A pipe crawler's wheel is held on its fixed axle by an M8 lock nut. This part goes between the nut and the outer wheel bearing, and the hub's outer lip seal runs on it. Distances are outward from the bearing's outer face.

- Bearing: 10 mm bore, inner ring about 13.8 mm across. Only that ring may be clamped.
- Axle: M8 thread from just inside this face.
- Lip seal for a 14 mm shaft, from 1 to 6 mm. It is already in the hub when this part is pushed in.
- The wheel's hub ends at 8.5 mm, with an 18 mm opening round the axle.
- The nut's near face is at 10 mm, and it is 13 across flats.
- The wheel turns at 25 rpm in sand and sewage; this part stands still.
- Annual need: 120.

A seal in sand needs a hard, smooth land. This one is short and thick, so I turn it from 420 stainless, harden it right through to 50 HRC and grind the 14 mm diameter on a mandrel.

The neck reaches 9 mm out and passes right through the seal. Its first 1.6 mm are a cone that starts at 12.8 mm. The seal is in place first, and the cone lifts its lip without cutting it. The same small end bears on the bearing's inner ring and on nothing else. The hole is 8.2 mm, for the M8 thread.

From 9 to 10 mm there is a brim, 19 mm across. It covers the hub's 18 mm opening with a gap of 0.5 mm, so coarse grit is kept off the seal while the wheel still turns freely. It also gives the nut its full face. A 0.5 mm radius under the brim keeps the hardened corner from cracking.

CAD program (build123d, mm):

```python
"""Hub washer. Its neck bears on the inner ring and is the land of the outer seal; its brim keeps mud off that seal."""

from build123d import *

LIP_SEAL = (14, 22, 5)
LIP_LEAD, LIP_LEAD_L, ROOT_R = 0.6, 1.6, 0.5  # the 20 degree cone on which a seal's lip rides up, and the radius where a hardened land meets its shoulder
CAP_D, CAP_NECK, CAP_L, AXLE_HOLE = 19, 9, 10, 8.2


def turned(*points):
    """A solid of revolution about z from the (radius, z) corners of its half section."""
    with BuildPart() as solid:
        with BuildSketch(Plane.XZ):
            Polygon(*points, align=None)
        revolve(axis=Axis.Z)
    return solid.part


r, land = AXLE_HOLE / 2, LIP_SEAL[0] / 2
with BuildPart() as washer:
    add(turned((r, 0), (land - LIP_LEAD, 0), (land, LIP_LEAD_L), (land, CAP_NECK), (CAP_D / 2, CAP_NECK), (CAP_D / 2, CAP_L), (r, CAP_L)))
    fillet(washer.edges().filter_by(GeomType.CIRCLE).group_by(Axis.Z)[-2].sort_by(SortBy.RADIUS)[0], ROOT_R)

result = washer.part
```
